Guard panels of welded mesh hang between 40 mm square fence posts. This is the vertical member at a panel's side. All heights are from the floor.

- The panel reaches from 150 to 2,005 mm.
- M8 bolts, in 11 mm sleeves, run level through post and upright. In the side walls they sit at 350 and 1,835 mm, and next to a tray hatch also at 1,100 mm. In front and rear walls they sit at 320 and 1,805 mm, since bolts from two directions cross in the corner posts.
- Level frame members meet it at top and bottom, and 2.5 mm wire is welded to its outer face.
- A person may push with 500 N at 1.4 m.
- 252 a year, preferably of one kind. Oil mist.

One piece can serve every wall. With 12 mm holes at 200, 950 and 1,685 mm from its lower end, it meets the side walls' bolts. Turned end for end, the outer two holes land at 320 and 1,805 mm, which suits front and rear. The middle hole then stays empty.

I take 25 x 25 x 1.5 mm square tube, sawn to 1,855 mm. If one upright took the whole push between its bolts, the moment would be 500 x 1.05 x 0.435 / 1.485 = 154 N m, and the stress about 160 MPa. The holes go through the two walls that face the posts, near the neutral axis for this load, so they cost little strength. A square tube also gives the mesh a flat face to weld to. The frame is powder-coated after welding.

CAD program (CadQuery, mm):

```python
"""Panel upright. It stands along z from its lower end, z = 0, which hangs 150 over the floor; x points along the panel."""

import cadquery as cq

BAR, BAR_WALL = 25, 1.5  # panel frames
PANEL_BOTTOM = 150
PANEL_TOP = 2005
BOLTS_ALONG_Y = (350, 1100, 1835)
SLEEVE_HOLE = 12
PANEL_H = PANEL_TOP - PANEL_BOTTOM


def tube(size, wall, length):
    """Cold-formed square tube (EN 10219) along Z."""
    inside = size - 2 * wall
    bore = cq.Workplane("XY").box(inside, inside, length, centered=(True, True, False)).edges("|Z").fillet(wall)
    return (
        cq.Workplane("XY")
        .box(size, size, length, centered=(True, True, False))
        .edges("|Z")
        .fillet(2 * wall)
        .cut(bore)
    )


def cross_holes(size, heights, d):
    """Holes along X across a tube that stands along Z, through both walls."""
    return (
        cq.Workplane("YZ")
        .pushPoints([(0, z) for z in heights])
        .circle(d / 2)
        .extrude(size / 2, both=True)
    )


UPRIGHT_CUTS = cross_holes(BAR, [z - PANEL_BOTTOM for z in BOLTS_ALONG_Y], SLEEVE_HOLE)

upright = tube(BAR, BAR_WALL, PANEL_H).cut(UPRIGHT_CUTS)

result = upright
```
